Gears in a toy gearbox turn on fixed pins, and a spacer fills the empty stretch of each pin.

1. The pin is 2.0 mm in diameter. Between the two housing faces it is free over 25.7 mm.
2. On that length also sit a gear 7.5 mm long and two short spacers of 3 mm each. The stack needs 0.7 mm of end play.
3. The faces next to this spacer have chamfers up to 2.7 mm in diameter, and it must not sink into them.
4. The motor's side passes 2.7 mm from the axis of one pin.
5. It slips on by hand. It carries only light end thrust, against a short spacer or a greased gear turning at 127 rpm.
6. Three go in each product: 90,000 a year.

The stack fixes the length: 25.7 - 7.5 - 6 - 0.7 = 11.5 mm.

The outside diameter has to lie between the 2.7 mm chamfers and the 5.4 mm at which it would touch the motor. I take 3 mm brass tube with a 0.4 mm wall. Its 2.2 mm bore slips over the pin with 0.1 mm all round, and its end still bears outside the chamfers.

The part is a plain length of tube, so it is sawn from stock and needs no tool of its own. Tumbling takes off the burrs, which would otherwise eat into the end play and scrape the gear. Brass runs well against a greased gear face and doesn't rust.

The part in build123d (millimetres):

```python
"""Long spacer."""

from build123d import *

WHEEL_W, PINION_W, STAGE_STEP, END_PLAY, BEARING_Y = 2, 5.5, 3, 0.7, 15.5
PIN_SEAT_Y = 10.2
LONG_SPACER_L = BEARING_Y + PIN_SEAT_Y - WHEEL_W - PINION_W - 2 * STAGE_STEP - END_PLAY
SLEEVE_D = 3
SLEEVE_WALL = 0.4
length = LONG_SPACER_L

with BuildPart() as sleeve:
    with BuildSketch():
        Circle(SLEEVE_D / 2)
        Circle(SLEEVE_D / 2 - SLEEVE_WALL, mode=Mode.SUBTRACT)
    extrude(amount=length)

result = sleeve.part
```
